Seven leads pass through a window in an aluminium plate inside a motor, and must not chafe on its edges. The leads are already fixed at one end, so they have to be laid in from the side. Datum: the plate's front face, in mm; x is radial, y across.

- Window: 17 wide, from x = 22.5 outward, open at the plate's rim, R1.5 corners; the plate is 3 thick.
- Around the plate: a housing bore of radius 28. Ahead of the datum the bore steps in to radius 26.4, and 3 mm is free there.
- Three phase leads, 1.4 diameter, at y = −2.6, 0 and 2.6, x = 24.1.
- Two brake leads, 1.0 diameter, at y = 5 and 6.2, x = 23.8.
- Two sensor leads, 0.8 diameter, at y = −4.6 and −5.8, x = 23.9.
- It must stay put without fasteners, at about 90 °C, with vibration.
- 10,000 a year.

Silicone stays soft at 90 °C and lets a lead be pushed through a narrow slit, so the piece is moulded in it and fills the window.

The phase leads have 1.4 mm holes, equal to their own size. Each hole opens to the rim through a 1 mm slit: the lead squeezes through and cannot fall back. The thinner brake and sensor leads share two slots, 1.3 mm wide, a pair in each, with the same slits. Once the plate is in the housing, the bore closes all five slits.

The body is 3 mm thick, like the plate, and reaches to radius 27.98 mm. A lip ahead of it, 1.2 mm thick and 20 mm wide, overlaps the window by 1.5 mm on each side and stops the grommet slipping rearward. The lip ends at radius 26.3 mm, inside the smaller bore, while the body's rim bears on the step. So the grommet is trapped both ways. The mould parts under the lip.

The part in FreeCAD (millimetres):

```python
"""Lead grommet. Fills the carrier's window and grips the phase leads; they are laid in through slits from its rim, which the housing's bore then closes."""

import FreeCAD as App
import Part
from FreeCAD import Vector

REGISTER_D, REGISTER_PLAY = 56, 0.04    # in both ends of the housing
VOID_D = 52.8
CARRIER_T = 3
WINDOW_AT, WINDOW_W, WINDOW_R = 22.5, 17, 1.5
SENSOR_PLUG = (17, -5.2, -9)
PHASE_D = 1.4
LANE_X, LANE_BOW = 24.1, 0.008
PHASE_LANES, BRAKE_LANES, SENSOR_LANES = (-2.6, 0, 2.6), (5, 6.2), (SENSOR_PLUG[1] - 0.6, SENSOR_PLUG[1] + 0.6)
GROMMET_LIP_T, GROMMET_LIP_W, GROMMET_SLOT_W, GROMMET_SLIT_W = 1.2, 20, 1.3, 1
REGISTER_R = (REGISTER_D - REGISTER_PLAY) / 2


def lane(y):
    """Where a lead runs; the row follows the housing's bore."""
    return LANE_X - LANE_BOW * y * y, y


def plate(width, radius, z, height):
    """A block with rounded corners, trimmed to a radius about the axis."""
    block = Part.makeBox(20, width, height, Vector(WINDOW_AT, -width / 2, z))
    corners = [e for e in block.Edges if e.BoundBox.ZLength > height / 2]
    block = block.makeFillet(WINDOW_R, corners)
    return block.common(Part.makeCylinder(radius, height, Vector(0, 0, z)))


def slot(a, b):
    """A slot along y for a pair of leads at a and b."""
    x, _ = lane((a + b) / 2)
    r, z = GROMMET_SLOT_W / 2, -CARRIER_T
    p1, p2 = Vector(x + r, a, z), Vector(x + r, b, z)
    p3, p4 = Vector(x - r, b, z), Vector(x - r, a, z)
    wire = Part.Wire([
        Part.LineSegment(p1, p2).toShape(),
        Part.Arc(p2, Vector(x, b + r, z), p3).toShape(),
        Part.LineSegment(p3, p4).toShape(),
        Part.Arc(p4, Vector(x, a - r, z), p1).toShape(),
    ])
    return Part.Face(wire).extrude(Vector(0, 0, 2 * CARRIER_T))


grommet = plate(WINDOW_W, REGISTER_R, -CARRIER_T, CARRIER_T)
grommet = grommet.fuse(plate(GROMMET_LIP_W, VOID_D / 2 - 0.1, 0, GROMMET_LIP_T)).removeSplitter()

for x, y in map(lane, PHASE_LANES):
    grommet = grommet.cut(Part.makeCylinder(PHASE_D / 2, 2 * CARRIER_T, Vector(x, y, -CARRIER_T)))
for a, b in (BRAKE_LANES, SENSOR_LANES):
    grommet = grommet.cut(slot(a, b))
for x, y in map(lane, (*PHASE_LANES, sum(BRAKE_LANES) / 2, sum(SENSOR_LANES) / 2)):
    grommet = grommet.cut(Part.makeBox(10, GROMMET_SLIT_W, 2 * CARRIER_T, Vector(x, y - GROMMET_SLIT_W / 2, -CARRIER_T)))

result = grommet.removeSplitter()
Part.show(result)
```
